- Keeps an aluminium piston from touching its cylinder.
- Cylinder: 25 mm bore, honed and anodised aluminium, 25 mm of stroke at up to 310 mm/s.
- Piston: 24.4 mm outside, with a groove 6 mm wide and 22 mm at its root. A deeper groove, 4.15 mm wide, runs along the middle of that root and holds a 21.5 mm magnet ring, which must carry no load.
- The ring has to be fitted over the piston's edge, which is in one piece.
- Side load: up to about 1 kN, if the piston rod had to carry a jaw's rated load alone.
- Greased for life, -10 to 60 °C; it must not disturb the magnet's field.
- Two per gripper, 6,000 a year.

Acetal slides well on anodised aluminium, is non-magnetic and springs back, so the ring can be moulded closed and opened over the piston. A 1.5 mm slit allows that and also gives the plastic room to expand when warm.

The ring is 24.8 mm outside, 0.1 mm clear of the bore all round, while the piston has 0.3 mm. The ring therefore touches first. It is 22 mm inside, to sit on the groove's root, and 5.8 mm wide, for 0.2 mm of end play.

The middle of the ring bridges the magnet, so only two ledges carry it, together 5.8 - 4.15 = 1.65 mm wide. At 1 kN they see 1,000 / (22 x 1.65) = 28 MPa, which the 1.4 mm thick acetal stands for a rare load. The bore side sees only 7 MPa. The gate is on an end face, opposite the slit, away from the running surface.

The model, in CadQuery:

```python
"""Wear ring."""

import cadquery as cq

BORE = 25
BAND_ROOT = 22
BAND_W = 5.8
BAND_PLAY = 0.2
SLIT = 1.5
bore = BAND_ROOT
outside = BORE - BAND_PLAY
width = BAND_W

ring = cq.Workplane("XY").circle(outside / 2).circle(bore / 2).extrude(width)
slit = (
    cq.Workplane("XY")
    .center(outside / 2, 0)
    .rect(outside / 2, SLIT)
    .extrude(width)
)

result = ring.cut(slit)
```
